This part holds a rubber bellows along the back of a little finger and turns its lengthening into a curl of up to 180°.

Measure y from the root end along the finger, and z from the glove cloth, which is 28 mm wide at the fingertip. The part is glued to this cloth. Up to y = 52 the cloth is flat only to 1.5 mm outside the bellows axis, toward the hand's edge; there it curls down with a radius of 12.9 mm. The bellows axis is at z = 13. Its crests are 18 mm across. It has plain necks, 13.5 mm in diameter. Five are 8 mm long, centred at y = 24.9, 43.3, 61.7, 80.1 and 101; the end necks run from y = 3.5 to 8 and from y = 120.4 to 131.9.

The bellows ends at y = 3.5 and 131.9, each end with a bead 15.1 mm across and 2 mm long. Against each end sits a plug flange, 15 mm across and 1.5 mm thick. The plug's spigot, 11.7 mm across, reaches 4.5 mm into the neck and backs the bead. At the root, a 6 mm air tube, swollen to 6.8 mm over its fitting, leaves along the axis.

Thrust reaches 13.5 N in closing, and the pull is 12 N in opening. The empty bellows is threaded in from one end. Make 20,000 a year, for use against clothing and skin.

One face must keep its length while everything above it spreads, and both ends must hold the bellows. I mould strip, five rings and two caps in one piece of soft TPU, 75 Shore A, on a core through the bores. No joint then carries the thrust.

- **Strip:** 19 x 2 mm and 136.4 mm long. It carries 13.5 N / 38 mm² = 0.36 MPa between rings and under 1 MPa beside the hollows, and is thin enough to curl. Up to y = 52 a flat underside would leave its outer 8 mm with no cloth to be glued to: the gap grows to 2.8 mm at the edge. So a pad under the strip follows the cloth's curl from 3 mm outside the axis; nearer in, the gap is under 0.1 mm, and the glue fills it. The pad makes the strip 4.8 mm thick at this edge, but only on the back of the hand, which doesn't curl. The cloth is pressed against strip and pad while the glue sets. The part fits a right glove; a left one needs its mirror image.
- **Rings:** 8 mm long, with 13.2 mm bores that grip the 13.5 mm necks. Each mouth has a lead-in for threading.
- **Caps:** a 15.1 mm groove takes bead and flange. Its square shoulder stands 0.95 mm deep against the opening pull. A 10.2 mm hole in the root's end wall clears the tube.
- **Feet:** hollows 12 mm wide from below leave 1.9 mm under the ring bores, close to the rings' wall elsewhere, and 0.95 mm under the grooves of the caps.

The part in build123d (millimetres):

```python
"""Little spine."""

from build123d import *

DIGITS = {  # root x, root y, heading, outward roll, short gaps, summed flexion
    "thumb": (-47.5, 26.5, 32, -45, 2, 150),
    "index": (-20, 44, 6, 0, 4, 200),
    "middle": (-1, 63, -3, 0, 4, 200),
    "ring": (19.5, 52, -10.5, 0, 4, 200),
    "little": (42, 44.5, -20, 8, 3, 180),
}
LIFT = 13  # bellows axis over the cloth
NECK_D = 13.5
FOLD_PITCH, FOLD_CLEAR = 2.5, 0.2
RIM_D, RIM_L = 15.1, 2  # the bead at each end of a bellows, and its groove in the cap
FLANGE_T = 1.5
RING_L, RING_W, RING_H, RING_R, RING_EDGE = 8, 17, 21.5, 7.5, 1.2
RING_BORE = NECK_D - 0.3  # grips the bellows' neck
NECK_L = RING_L / 2
STRIP_W, STRIP_T, STRIP_OVER = 19, 2, 0.5
TIP_L, TIP_EDGE, ROOT_L, CAP_W, CAP_H = 15, 3, 18, 18, 22
CAP_WALL, CAP_HOLE, CORE_W, CORE_H = 2, 10.2, 12, 4.5
DRAFT, LEAD_IN = 1, 0.5
CLOTH_FLAT, CLOTH_R, CLOTH_END = 1.5, 12.9, 52  # the cloth curls down so far outside the axis, toward the right hand's edge (+x); the radius, and where the curl ends
PAD_X = 3  # the pad over that curl starts here; nearer the axis the gap is under 0.1, and the glue fills it
CORE_OVER = 1  # the hollows' cores start so far under the strip, to pass through the pad
FORWARD = (Align.CENTER, Align.MIN)


def folds(digit):
    return [5, *[4] * DIGITS[digit][4], 5, 6]


def gap(count):
    return count * FOLD_PITCH + 2 * FOLD_CLEAR


def span(count):
    return gap(count) + 2 * NECK_L


def root_length(digit):
    return RING_L if DIGITS[digit][3] else ROOT_L


def stations(digit):
    """The middles of the rings, along the digit, and a place in each cap, half a ring's length from its inner face."""
    first = root_length(digit) - NECK_L
    return [first + sum(map(span, folds(digit)[:k])) for k in range(len(folds(digit)) + 1)]


def tip_end(digit):
    return stations(digit)[-1] - NECK_L + TIP_L


def turned(profile, axis=Axis.Z):
    """A body of revolution from (radius, height) points."""
    with BuildPart(mode=Mode.PRIVATE) as body:
        with BuildSketch(Plane.XZ if axis == Axis.Z else Plane.XY):
            with BuildLine():
                Polyline(*profile, close=True)
            make_face()
        revolve(axis=axis)
    return body.part


def cuff_ends(digit):
    """A bellows ends on the flanges of its nipple and its tip plug."""
    return CAP_WALL + FLANGE_T, tip_end(digit) - CAP_WALL - FLANGE_T


def arch(back, front, width=RING_W, height=RING_H, front_edge=RING_EDGE):
    """A ring or cap from y = back to front, standing on the strip."""
    with BuildPart(mode=Mode.PRIVATE) as body:
        with BuildSketch(Plane.XY.offset(STRIP_T)):
            with Locations((0, back)):
                Rectangle(width, front - back, align=FORWARD)
        extrude(amount=height - STRIP_T)
        fillet(body.faces().sort_by(Axis.Z)[-1].edges().filter_by(Axis.Y), RING_R)
        for end, radius in ((-1, front_edge), (0, RING_EDGE)):
            fillet([e for e in body.faces().sort_by(Axis.Y)[end].edges() if e.center().Z > STRIP_T + 1], radius)
    return body.part


def foot_core(back, front):  # the hollow under a bore
    with BuildPart(mode=Mode.PRIVATE) as core:
        with BuildSketch(Plane.XY.offset(-CORE_OVER)):
            with Locations((0, (back + front) / 2)):
                RectangleRounded(CORE_W, front - back - 2 * CAP_WALL, 1.5)
        extrude(amount=CORE_H + CORE_OVER, taper=DRAFT)
    return core.part


def edge_pad():
    """Fills the gap between the strip's outer edge and the cloth that curls down under it."""
    with BuildPart(mode=Mode.PRIVATE) as pad:
        with BuildSketch(Plane.XZ.offset(STRIP_OVER)):
            with Locations((PAD_X, STRIP_T)):
                Rectangle(STRIP_W / 2 - PAD_X, STRIP_T + CLOTH_R, align=(Align.MIN, Align.MAX))
            with Locations((CLOTH_FLAT, -CLOTH_R)):
                Circle(CLOTH_R, mode=Mode.SUBTRACT)
        extrude(amount=-(CLOTH_END + STRIP_OVER))
    return pad.part


def supports(digit):
    """The back and front of the root cap, of each ring and of the tip cap."""
    first, *rings, last = stations(digit)
    return [(0, first + NECK_L), *[(y - NECK_L, y + NECK_L) for y in rings], (last - NECK_L, tip_end(digit))]


def spine_bore(digit):
    """Through all supports, with a lead-in at each mouth; at each cap's floor a square groove takes flange and bead."""
    bore, mouth, rim, (back, front) = RING_BORE / 2, RING_BORE / 2 + LEAD_IN, RIM_D / 2, cuff_ends(digit)
    floor = front + FLANGE_T
    profile = [(0, -1), (CAP_HOLE / 2, -1), (CAP_HOLE / 2, CAP_WALL), (rim - LEAD_IN, CAP_WALL), (rim, CAP_WALL + LEAD_IN), (rim, back + RIM_L), (bore, back + RIM_L)]
    for (_, near), (far, _) in zip(supports(digit), supports(digit)[1:]):
        profile += [(bore, near - 2 * LEAD_IN), (mouth, near), (mouth, far), (bore, far + 2 * LEAD_IN)]
    profile += [(bore, front - RIM_L), (rim, front - RIM_L), (rim, floor - LEAD_IN), (rim - LEAD_IN, floor), (0, floor)]
    return turned(profile, Axis.Y).translate((0, 0, LIFT))


digit = "little"

root, *rings, tip = supports(digit)
with BuildPart() as part:
    with BuildSketch() as strip:
        with Locations((0, -STRIP_OVER)):
            Rectangle(STRIP_W, tip_end(digit) + 2 * STRIP_OVER, align=FORWARD)
        fillet(strip.vertices().group_by(Axis.Y)[-1], TIP_EDGE + STRIP_OVER)
    extrude(amount=STRIP_T)
    add(edge_pad())
    add([arch(*root, CAP_W, CAP_H), *[arch(*ring) for ring in rings], arch(*tip, CAP_W, CAP_H, TIP_EDGE)])
    add([spine_bore(digit), *[foot_core(*ends) for ends in supports(digit)]], mode=Mode.SUBTRACT)

result = part.part
```
